We need a tie between the two side walls of a small robot, near its middle; 200 a year, inside a closed tub. Measure across from the centreline and up from the glass. The walls' inner faces are at ±138.2, and each offers two M4 screws at heights 77 and 89, reaching 8 mm in. The tie also carries, from above, two M3 pillars at ±106.5 on height 103.5, and a board shelf with M3 screws at ±60 on height 106. The deck's underside is at 103.5 and its opening reaches ±88. Two upright ribs, 3 mm thick, rest on it at ±113.4, on height 97. Leads and the battery need everything below 87 within ±100. When the robot is lifted at four times its weight, each wall tries to tilt with 6 N m.

The tilting moment sets the shape. Two screws 12 mm apart turn 6 N m into a pair of 500 N forces, so the ends are 26 mm deep, from 71 to 97. Between them the bar has to pass over the battery, and its underside rises to 90.5 with a 15 mm radius at each haunch.

I cut it by laser from 7.94 mm 6061-T6 plate, standing on edge. The thickness leaves about 2.5 mm beside each M3 thread in the edge. In the middle the bar is 15.5 mm high. Even if a 3 mm hole went right through, 6000/(4.94 x 15.5²/6) is about 30 MPa. The weakest place is at each rib's step, whose inner corner lies 10.7 mm from the haunch: 6000/(7.94 x 10.7²/6) is about 40 MPa. Even if the sharp corner trebles that, it is half of the plate's 240 MPa yield.

The top is stepped to its neighbours: 106 for the shelf inside the deck's opening, 103.5 under the deck and pillars, and 97 for the ribs. The edge threads are tapped in a jig and are blind: M4 10 mm deep in the ends, M3 8.5 mm deep on top.

CAD program (FreeCAD, mm):

```python
"""Crossmember. x runs across the robot, y up."""

import math
import FreeCAD as App
import Part
from FreeCAD import Vector

PITCH = {3: 0.5, 4: 0.7, 5: 0.8, 8: 1.25}  # ISO coarse threads
WALL = 2.5  # formed wall
DECK_Z = 106
SIDE_SCREW_X = 106.5
SIDE_SCREW_Y = (-5, 231)
RAIL_Z = 83
RAIL_PITCH = 12
SIDE_X = 143
SIDE_T = 4.76
SIDE_TOP = 97
TUB_X = SIDE_X - SIDE_T
TUB_TOP = DECK_Z - WALL
LIP_X = 111.8
CROSS_T, CROSS_END, CROSS_H, CROSS_PAD = 7.94, 71, 13, 80
SHELF_SCREW_X = 60
SIDES = (1, -1)  # left, right


def tan(degrees):
    return math.tan(math.radians(degrees))


CROSS_SCREWS = [(SIDE_SCREW_Y[0], RAIL_Z + s * RAIL_PITCH / 2) for s in SIDES]


def at(x, y, z, way):
    """A place whose z points that way."""
    return App.Placement(Vector(x, y, z), App.Rotation(Vector(0, 0, 1), Vector(*way)))


def drilled(d, depth):
    """What a twist drill takes out, from z = 0 down."""
    tip = d / 2 / tan(59)
    hole = Part.makeCylinder(d / 2, depth, Vector(0, 0, -depth))
    return hole.fuse(Part.makeCone(0, d / 2, tip, Vector(0, 0, -depth - tip)))


def core_depth(d, depth):
    return depth + 3 * PITCH[d]


def tapped(d, depth):
    """A blind thread from z = 0 down, with its core hole."""
    hole = Part.makeCylinder(d / 2, depth, Vector(0, 0, -depth))
    return hole.fuse(drilled(d - PITCH[d], core_depth(d, depth))).removeSplitter()


def crossmember_blank():
    under = TUB_TOP - CROSS_H
    half = [(TUB_X - 34, under), (TUB_X - 16, CROSS_END), (TUB_X, CROSS_END), (TUB_X, SIDE_TOP), (LIP_X, SIDE_TOP), (LIP_X, TUB_TOP), (CROSS_PAD, TUB_TOP), (CROSS_PAD - WALL, DECK_Z)]
    outline = half + [(-x, z) for x, z in half[::-1]]
    points = [Vector(x, z, 0) for x, z in outline + outline[:1]]
    blank = Part.Face(Part.makePolygon(points)).extrude(Vector(0, 0, CROSS_T))
    corners = [e for e in blank.Edges
               if abs(e.CenterOfMass.y - under) < 0.1 and abs(e.CenterOfMass.z - CROSS_T / 2) < 0.1]
    return blank.makeFillet(15, corners)


def crossmember_threads():
    """(place, diameter, depth)"""
    ends = [(at(s * TUB_X, z, CROSS_T / 2, (s, 0, 0)), 4, 10) for s in SIDES for _, z in CROSS_SCREWS]
    return ends + [(at(s * x, z, CROSS_T / 2, (0, 1, 0)), 3, 8.5) for s in SIDES for x, z in ((SIDE_SCREW_X, TUB_TOP), (SHELF_SCREW_X, DECK_Z))]


member = crossmember_blank()
for place, d, depth in crossmember_threads():
    member = member.cut(tapped(d, depth).transformed(place.toMatrix()))

result = member
Part.show(result)
```
